The edge of a cold aluminium plate inside a laboratory instrument would drip on the electronics below. It needs a cover that limits condensation.
- Plate: 140 × 92 × 10 mm, corners of 4 mm radius. It runs from −10 to 100 °C, and at most 25 K below the room.
- Room air: 25 °C at 50% humidity, which dews at 14 °C.
- Foam sheets of 160 × 112 mm lie against the plate's underside and top. The upper one seals a water well and must rest flat across the plate's edge.
- On the front edge, a thermal switch with its leads takes up x = 24 to 57 mm from the plate's middle and stands out 4 mm.
- A 3 mm probe at x = −34 mm also stands out there, by 2 mm.
- The plate shakes at 1,800 rpm on a 3 mm circle.
- Quantity: 1,500 a year.

To stay dry, the cover's outside must be warmer than 14 °C while the plate is at 0 °C. With 10 mm of foam at 0.06 W/m K and about 8 W/m² K to the air, the outside sits at 25 − 25 × 0.125 / (0.125 + 0.167) = 14.3 °C. Half that width would bring it to 10 °C. The ring therefore uses the full 10 mm out to the edge of the neighbouring sheets.

Closed-cell silicone foam takes up no water and stands 100 °C. A steel-rule die cuts the ring in one piece, so no joint lets air through to the metal, and adhesive holds it to the plate against the shaking.

It is as thick as the plate, 10 mm, so the upper sheet lies flat across both. A notch 35 mm long and 4 mm deep makes room for the thermal switch. Only 6 mm of foam is left there, which may sweat a little on long cold runs; I accept that over so short a length. The probe needs no notch, as the foam gives way round it.

The part in build123d (millimetres):

```python
"""Jacket."""

from build123d import *

PLATE = (140, 92, 10)
JACKET = 10
GASKET = PLATE[0] + 2 * JACKET, PLATE[1] + 2 * JACKET
CUTOUT_X = 52
CUTOUT_L = 24


def prism(size, radius, z, height, taper=0, at=((0, 0),), mode=Mode.ADD):
    """A rounded rectangle, or a circle of that diameter, extruded from z at each place; with taper it narrows on its way."""
    with BuildPart() as one:
        with BuildSketch():
            RectangleRounded(*size[:2], radius) if radius else Circle(size / 2)
        extrude(amount=abs(height))
        if taper:
            draft(one.faces().filter_by(Axis.Z, reverse=True), Plane.XY, taper)
    add([Pos(x, y, z) * Rot(X=180 * (height < 0)) * one.part for x, y in at], mode=mode)


def rounded(corners):
    """A face from its corners: x, y and radius."""
    with BuildSketch() as outline:
        Polygon(*[(x, y) for x, y, radius in corners], align=None)
        for x, y, radius in corners:
            if radius:
                fillet(outline.vertices().sort_by_distance((x, y, 0))[0], radius)
    return outline.face()


def jacket_window():
    """The plate's outline, with room for the cut-out."""
    x, y = PLATE[0] / 2, PLATE[1] / 2
    left, right = CUTOUT_X - CUTOUT_L - 5, CUTOUT_X + 6
    return [(-x, -y, 4), (left, -y, 1), (left, -y - 4, 1), (right, -y - 4, 1), (right, -y, 1), (x, -y, 4), (x, y, 4), (-x, y, 4)]


window = rounded(jacket_window())
with BuildPart() as jacket:
    prism(GASKET, 4, 0, PLATE[2])
    extrude(window, PLATE[2], dir=(0, 0, 1), mode=Mode.SUBTRACT)

result = jacket.part
```
